We need a servo motor's front end. It bolts to the machine and carries the shaft's locating bearing. Heights run rearward from the mounting face.

- Machine: 110 H7 bore, 5 deep; four M8 bolts on a 130 circle at 45°, heads behind the flange; 130 square available.
- Bearing: 47 x 14, front at 7, held both ways. Ahead of it turns a circlip 27.2 across.
- Pulley: stops 5 before the face. Some buyers add a 36 x 7 lip seal.
- Stator: starts at 37.5 with a 99 H7 bore, 3 deep. Outline 121 round, 117 across flats (70 wide at 180°), with eight R9 flutes centred on radius 65 at ±45, 75, 105 and 135°.
- Four M5 bolts, radius 54, at 60, 120, 240 and 300°, enter 14.
- Frame earth: M3 thread, 4 deep, in the flange's edge at 180°, 6.5 from the mounting face.
- Winding head: 92 across flats, a flat facing each M5, forward to 28.5.

Loads: 10.5 N m, and 554 N on the bearing. Make 6000 a year. All in mm.

The mounting flange wants to be thick and solid, the rest light. A356 in a gravity die suits that: an 11.5 mm flange feeds soundly through the hub and corners, and 6000 a year pay for the die.

The flange is 118 mm square. Its pilot stands 4 mm into the 5 mm bore. The flutes run up to the flange, so the M8 heads have room. Between hub and pilot, pockets leave a 4 mm floor, stiffened by six ribs. Hub and ribs lie 3 mm before the face, 2 mm clear of the pulley.

The bearing rests on a shoulder at 7 mm, with a groove behind for a retaining ring, in a boss with a 5 mm wall. A 36 mm recess takes the optional seal, which stops on a lip of 31 mm bore; the circlip passes through it.

A 98.97 mm spigot, 2.5 mm long, centres the stator. It is turned in one set-up with the bearing seat. The M5 threads are 16 mm deep, for 14 mm of bolt.

CAD program (CadQuery, mm):

```python
"""Front bell."""

import math
import cadquery as cq

BODY_R = 60.5
BODY_FLATS = 117
PAD_WIDTH = 70  # the wide flat, at 180°
FLUTE_R = 9
FLUTE_ANGLES = (45, 75, 105, 135, -45, -75, -105, -135)
OUTLINE_FILLET = 1.5
STACK_FRONT = 37.5
FLANGE = 118
FLANGE_T = 11.5
BOLT_CIRCLE_R = 65
MOUNT_HOLE = 9
FLANGE_CORNER = 13
PILOT_R = 55
PILOT_H = 4
HUB_FACE = -3  # hub and ribs lie behind the pilot's rim, clear of a pulley on the shaft's step
POCKET_R = (22, 51.5)
POCKET_FLOOR = 2
POCKET_DRAFT = 5
RIBS = 6
RIB_W = 8
SEAL_SEAT_R = 18  # takes an optional lip seal 20 x 36 x 7 to DIN 3760
SEAL_FLOOR = HUB_FACE + 7.3
SEAL_LIP_R = 15.5  # the seal stops on this lip, which lets the shaft's circlip through
FRAME_EARTH_Z = 6.5
FRONT_STOCK = 1
FRONT_WALL = 4
PAD_WALL = 5
DRAFT_IN = 2
ROOM_FILLET = 2
REGISTER_R = 49.5
SPIGOT_PLAY = 0.015
SPIGOT_H = 2.5
SPIGOT_INNER_R = 47.3
TIE_R = 54
TIE_ANGLES = (60, 120, 240, 300)
TIE_BOSS_W = 12
FRONT_FLOOR = 6
FRONT_BOSS_R = 28.5
FRONT_BOSS_END = 25.5
FRONT_BEARING = (20, 47, 14, 28.6)
FRONT_BEARING_Z = 7
CIRCLIP_GROOVE = (49.5, 1.85)  # DIN 472 for a bore of 47
TIE_TAP = (5, 16, 4.2, 18.5)
FRAME_EARTH_TAP = (3, 4, 2.5, 5.5)
LEAD_IN = 0.5


def tan(angle):
    return math.tan(math.radians(angle))


def polar(radius, angle):
    return radius * math.cos(math.radians(angle)), radius * math.sin(math.radians(angle))


def spoke(radius, angle):
    """A place at that radius and angle, with its x axis pointing outward."""
    return cq.Location((*polar(radius, angle), 0), (0, 0, 1), angle)


def level(z):
    return cq.Workplane("XY", origin=(0, 0, z))


def half_section(points):
    """A closed profile of (radius, z), to be revolved about z."""
    return cq.Workplane("XZ").polyline(points).close()


def tapped(d, depth, tap_drill, drill_depth):
    """A tapped blind hole that enters at z = 0 and runs toward -z."""
    r = tap_drill / 2
    return half_section([(0, 0), (d / 2, 0), (d / 2, -depth), (r, -depth), (r, -drill_depth), (0, -drill_depth - r / tan(59))]).revolve()


def outline(grow=0.0):
    """The fluted outline of the body, larger all round by grow."""
    return (
        cq.Sketch()
        .circle(BODY_R + grow)
        .push([(-BODY_FLATS / 2, 0)])
        .rect(BODY_FLATS, PAD_WIDTH + 2 * grow)
        .reset()
        .clean()
        .rect(BODY_FLATS + 2 * grow, BODY_FLATS + 2 * grow, mode="i")
        .push([spoke(BOLT_CIRCLE_R, a) for a in FLUTE_ANGLES])
        .circle(FLUTE_R - grow, mode="s")
        .reset()
        .clean()
        .vertices()
        .filter(lambda v: abs(v.Y) > 1)
        .fillet(OUTLINE_FILLET + grow)
        .reset()
    )


def bell_room(depth, wall):
    """A bell's hollow at that depth under its mouth: it follows the outline and leaves four bosses for the tie bolts."""
    inset = depth * tan(DRAFT_IN)
    wall += inset
    return (
        cq.Sketch()
        .circle(BODY_R - wall)
        .push([(-BODY_FLATS / 2, 0)])
        .rect(BODY_FLATS, PAD_WIDTH)
        .reset()
        .clean()
        .rect(BODY_FLATS - 2 * (PAD_WALL + inset), PAD_WIDTH - 2 * wall, mode="i")
        .circle(BOLT_CIRCLE_R - FLUTE_R - wall)
        .clean()
        # The bosses end at the spigot's inner radius
        .push([spoke(BOLT_CIRCLE_R / 2, a) for a in TIE_ANGLES])
        .rect(BOLT_CIRCLE_R, TIE_BOSS_W + 2 * inset, mode="s")
        .reset()
        .circle(SPIGOT_INNER_R - inset)
        .clean()
        .vertices()
        .filter(lambda v: abs(v.Y) > 1 and math.hypot(v.X, v.Y) > REGISTER_R)
        .fillet(ROOM_FILLET)
        .reset()
        .vertices()
        .filter(lambda v: math.hypot(v.X, v.Y) < SPIGOT_INNER_R + 0.1 - inset)
        .fillet(1.5)
        .reset()
    )


def front_bell_casting():
    """The front bell as it leaves the gravity die, with stock on what is turned. The die parts at the flange's back."""
    # The solid flange is too thick for a pressure die
    grow, stock = (FLANGE - BODY_FLATS) / 2, FRONT_STOCK
    nose, mouth = -PILOT_H - stock, STACK_FRONT + SPIGOT_H + stock
    seat_r = FRONT_BEARING[1] / 2
    pockets = (
        cq.Sketch()
        .circle(POCKET_R[1])
        .circle(POCKET_R[0], mode="s")
        .push([spoke(0, i * 360 / RIBS) for i in range(RIBS // 2)])
        .rect(FLANGE, RIB_W, mode="s")
        .reset()
        .vertices()
        .fillet(2.5)
        .reset()
    )
    pocket_steel = (
        level(HUB_FACE)
        .placeSketch(pockets)
        .extrude(POCKET_FLOOR - HUB_FACE, taper=POCKET_DRAFT)
        .edges(">Z")
        .fillet(1.5)
        .union(half_section([(0, nose), (POCKET_R[1] + (HUB_FACE - nose) * tan(POCKET_DRAFT), nose), (POCKET_R[1], HUB_FACE), (0, HUB_FACE)]).revolve())
    )
    room = (
        level(FRONT_FLOOR)
        .placeSketch(
            bell_room(mouth - FRONT_FLOOR, FRONT_WALL),
            bell_room(0, FRONT_WALL).moved(cq.Location((0, 0, mouth - FRONT_FLOOR))),
        )
        .loft(ruled=True)
        .cut(half_section([(0, FRONT_FLOOR), (FRONT_BOSS_R + 0.8, FRONT_FLOOR), (FRONT_BOSS_R, FRONT_BOSS_END), (0, FRONT_BOSS_END)]).revolve())
        .edges("<Z")
        .fillet(1.5)
    )
    flange = (
        cq.Workplane(cq.Plane((0, 0, FLANGE_T), (1, 0, 0), (0, 0, -1)))
        .placeSketch(cq.Sketch().rect(FLANGE, FLANGE).vertices().fillet(FLANGE_CORNER).reset())
        .extrude(FLANGE_T + stock, taper=1.5)
    )
    body = (
        level(FLANGE_T)
        .placeSketch(outline(grow), outline().moved(cq.Location((0, 0, STACK_FRONT + stock - FLANGE_T))))
        .loft(ruled=True)
    )
    return (
        flange.union(body)
        .union(half_section([(0, nose), (PILOT_R + stock, nose), (PILOT_R + stock + 0.2, -stock - 0.8), (PILOT_R + stock + 1, -stock), (0, -stock)]).revolve())
        .union(half_section([(0, STACK_FRONT), (REGISTER_R + stock + 0.2, STACK_FRONT), (REGISTER_R + stock, mouth), (0, mouth)]).revolve())
        .cut(pocket_steel)
        .cut(room)
        # The hub stays solid and takes the feeder; cored bearing seat, deeper in the middle, where the lip's bore is turned out later
        .union(half_section([(0, HUB_FACE - stock), (POCKET_R[0] - 0.7, HUB_FACE - stock), (POCKET_R[0] - 0.5, HUB_FACE), (0, HUB_FACE)]).revolve())
        .cut(half_section([(0, FRONT_FLOOR), (SEAL_LIP_R - 4, FRONT_FLOOR), (SEAL_LIP_R, FRONT_BEARING_Z + stock), (seat_r - stock - 0.7, FRONT_BEARING_Z + stock),
                           (seat_r - stock, FRONT_BOSS_END), (0, FRONT_BOSS_END)]).revolve())
    )


def joint_face_cut(z, way):
    """What the lathe takes off a bell's joint face at z; the spigot points along way."""
    r, tip = REGISTER_R - SPIGOT_PLAY, z + way * SPIGOT_H
    return half_section([(FLANGE, z), (r, z), (r, tip - way * LEAD_IN), (r - LEAD_IN, tip), (0, tip), (0, tip + way * 2), (FLANGE, tip + way * 2)]).revolve()


seat_r, seat_end = FRONT_BEARING[1] / 2, FRONT_BEARING_Z + FRONT_BEARING[2]
groove_r, groove_end = CIRCLIP_GROOVE[0] / 2, seat_end + CIRCLIP_GROOVE[1]
bell = (
    front_bell_casting()
    # Flange face and pilot; hub face, seal seat and its lip
    .cut(level(HUB_FACE).circle(POCKET_R[0]).extrude(-PILOT_H))
    .cut(half_section([(FLANGE, 0), (PILOT_R, 0), (PILOT_R, LEAD_IN - PILOT_H), (PILOT_R - LEAD_IN, -PILOT_H), (0, -PILOT_H), (0, -PILOT_H - 2), (FLANGE, -PILOT_H - 2)]).revolve())
    .cut(half_section([(0, HUB_FACE), (SEAL_SEAT_R + LEAD_IN, HUB_FACE), (SEAL_SEAT_R, HUB_FACE + LEAD_IN), (SEAL_SEAT_R, SEAL_FLOOR), (SEAL_LIP_R, SEAL_FLOOR),
                       (SEAL_LIP_R, FRONT_BEARING_Z), (0, FRONT_BEARING_Z)]).revolve())
    # Bearing seat and groove for the retaining ring
    .cut(half_section([(0, FRONT_BEARING_Z), (seat_r, FRONT_BEARING_Z), (seat_r, seat_end), (groove_r, seat_end), (groove_r, groove_end),
                       (seat_r, groove_end), (seat_r, FRONT_BOSS_END - LEAD_IN), (seat_r + LEAD_IN, FRONT_BOSS_END), (0, FRONT_BOSS_END)]).revolve())
    .cut(joint_face_cut(STACK_FRONT, 1))
    .cut(level(0).polarArray(BOLT_CIRCLE_R, 45, 360, 4).circle(MOUNT_HOLE / 2).extrude(FLANGE_T))
)
for a in TIE_ANGLES:
    bell = bell.cut(tapped(*TIE_TAP).translate((*polar(TIE_R, a), STACK_FRONT)))
bell = bell.cut(tapped(*FRAME_EARTH_TAP).rotate((0, 0, 0), (0, 1, 0), -90).translate((-FLANGE / 2, 0, FRAME_EARTH_Z)))

result = bell
```
